Last gear of a toy car's wheel drive. It turns the axle at 180 rpm with up to 0.136 N m. The unit is greased and closed, and we need 200,000 gears a year.

Place z = 0 at the gear's inner face, on the axle's axis, in mm. The mating pinion has 12 teeth of module 0.5, 20° pressure angle and a profile shift of +0.3. Its axis is 13.5 away and its teeth run from z −1 to 3.8. The ratio must be 3.5. A fixed boss beside that pinion begins at z 4. The axle is 5 in diameter, knurled from z 2 to 9, and is pressed in from the outer side after the gearbox is closed. Until then the gear must centre itself on a fixed spigot, 7.2 across, which ends at z 1.3 and also backs it during pressing. The housing's bearing face stands at z 9.7.

Forty-two teeth of module 0.5 give the 3.5 ratio at 13.5 mm, with a shift of −0.3 to match the pinion. The tooth load is 136/10.5 = 13 N, light enough for moulded acetal in grease.

The rim is 3.5 mm wide: it lies wholly within the pinion's teeth and ends 0.5 mm before the fixed boss.

The grip on the axle needs more length than the teeth do. A hub of 9.4 mm runs out to z 9.5 and leaves 0.2 mm to the bearing face. Its bore is 4.92 mm, so the knurl bites along its full 7 mm. A 0.5 mm lead-in at the outer end catches the axle, which arrives blind.

A recess of 7.6 mm, 1.5 mm deep, sits over the spigot with 0.2 mm of play all round. It holds the gear in line for the axle, and its floor takes the push.

The model, in build123d:

```python
"""Output gear."""

import functools
import math
from build123d import *

DRAFT = 1
RIB_DRAFT = 0.6
MODULE, SHIFT, BACKLASH = 0.5, 0.3, 0.08
OUTPUT_Z = 42
FACE = 3
OUTPUT_HUB = 9.5
PRESS = 0.04
AXLE_D = 5
GEAR_SPIGOT_D = 7.2
GEAR_SPIGOT_L = 1.5


def toward(point, length, angle):
    return point[0] + length * math.cos(math.radians(angle)), point[1] + length * math.sin(math.radians(angle))


def rounds(points, d):
    with BuildSketch() as shape:
        with Locations(*points):
            Circle(d / 2)
    return shape.sketch


def prism(sketch, z0, z1, angle=DRAFT, mode=Mode.ADD):
    """The sketch drawn from z0 to z1, narrowing by the draft angle on its way."""
    base = Plane(origin=(0, 0, z0), z_dir=(0, 0, z1 - z0))
    solids = []
    for face in sketch.faces():
        with BuildPart() as one:
            extrude(face.moved(Pos(0, 0, z0)), abs(z1 - z0), dir=base.z_dir)
            if angle:
                draft([f for f in one.faces() if f.bounding_box().size.Z > 0.01], base, angle)
        solids += one.solids()
    return add(solids, mode=mode)


def rib(sketch, tip, root, mode=Mode.ADD):
    """A rib or a pocket: the sketch is its size at the tip, and it widens toward the root."""
    return prism(sketch, tip, root, -RIB_DRAFT, mode)


def boss(points, d, tip, root, mode=Mode.ADD):
    return rib(rounds(points, d), tip, root, mode)


def bore(points, d, z0, z1, lead=0):
    """Straight holes from z0 to z1, with a lead-in at z0."""
    prism(rounds(points, d), z0, z1, 0, Mode.SUBTRACT)
    if lead:
        prism(rounds(points, d + 2 * lead), z0, z0 + math.copysign(lead, z1 - z0), 45, Mode.SUBTRACT)


@functools.cache
def teeth(count, module=MODULE):
    """Involute teeth of 20 degrees, one of them on +x; pinions are shifted out and wheels in."""
    shift, addendum = (SHIFT, 0.9) if count < 17 else (-SHIFT, 1.05)
    pitch, angle = module * count / 2, math.radians(20)
    base, tip, root = pitch * math.cos(angle), pitch + module * (addendum + shift), pitch - module * (1.25 - shift)

    def flank(r, way, k):
        roll = math.acos(min(base / r, 1))
        half = (math.pi / 2 + 2 * shift * math.tan(angle)) / count - BACKLASH / 4 / pitch + math.tan(angle) - angle - math.tan(roll) + roll
        return toward((0, 0), r, 360 * k / count + way * math.degrees(half))

    radii, edges = (base, (2 * base + tip) / 3, tip), []
    for k in range(count):
        edges += [
            Edge.make_line(flank(root, -1, k), flank(base, -1, k)),
            Edge.make_three_point_arc(*(flank(r, -1, k) for r in radii)),
            Edge.make_line(flank(tip, -1, k), flank(tip, 1, k)),
            Edge.make_three_point_arc(*(flank(r, 1, k) for r in radii[::-1])),
            Edge.make_line(flank(base, 1, k), flank(root, 1, k)),
            Edge.make_line(flank(root, 1, k), flank(root, -1, k + 1)),
        ]
    return Face(Wire(edges))


with BuildPart() as gear:
    extrude(teeth(OUTPUT_Z), FACE + 0.5)
    boss([(0, 0)], AXLE_D + 4.4, OUTPUT_HUB, FACE + 0.5)
    bore([(0, 0)], AXLE_D - 2 * PRESS, OUTPUT_HUB, 0, 0.5)
    bore([(0, 0)], GEAR_SPIGOT_D + 0.4, 0, GEAR_SPIGOT_L, 0.3)

result = gear.part
```
